A thin stainless plate, 1 mm thick, backs the felt pad that tensions the wire in a coil winding machine. It needs a stem that carries it from behind and lets its depth be set. Distances count back from the plate's rear face.
- The plate's front is a sliding face for wire, so nothing may come through it.
- The stem is held in an arm with an 8 mm bore that runs from 21.5 to 49.5. An M4 screw in the arm presses on the stem from the side, at 45.
- The plate must be adjustable by at least 5 mm forward and back, with the stem still filling the bore.
- The felt pushes the plate back with up to 60 N, 19 mm off the stem's axis.
- Dry workshop.
- Quantity: 150 a year.

Since no screw may come through the plate, the stem is silver-brazed to its back. The bare end of an 8 mm bar would give a joint of only 50 mm². A head 16 across and 2 thick gives 186 mm² inside its chamfer, nearly four times as much, to hold a push that acts 19 mm off centre.

The shank is 7.95 mm across, so it slides in the 8 mm bore with 0.05 of play. With the head it is 58 long and stands 8.5 out of the arm's rear. Moved forward by 5, it still fills the bore and lies well under the clamping screw.

The felt's push bends it with 60 × 19/49.3 = 23 MPa, which is little for 304. That steel matches the plate, brazes well to it and needs no plating afterwards. Head and shank are round on one axis, so it is turned in one piece.

CAD program (FreeCAD, mm):

```python
"""Backing stem."""

import FreeCAD as App
import Part
from FreeCAD import Vector

SEAT_PLAY = 0.05
STEM_BORE, STEM_L, STEM_HEAD = 8, 58, (16, 2)


def turned(profile):
    """Revolves a closed profile of (diameter, z) about z."""
    points = [Vector(d / 2, 0, z) for d, z in profile]
    face = Part.Face(Part.makePolygon(points + points[:1]))
    return face.revolve(Vector(0, 0, 0), Vector(0, 0, 1), 360)


stem_d = STEM_BORE - SEAT_PLAY
head_d, head_h = STEM_HEAD
edge = 0.3

result = turned([
    (0, -STEM_L),
    (stem_d - 2 * edge, -STEM_L),
    (stem_d, -STEM_L + edge),
    (stem_d, -head_h),
    (head_d, -head_h),
    (head_d, -edge),
    (head_d - 2 * edge, 0),
    (0, 0),
])
Part.show(result)
```
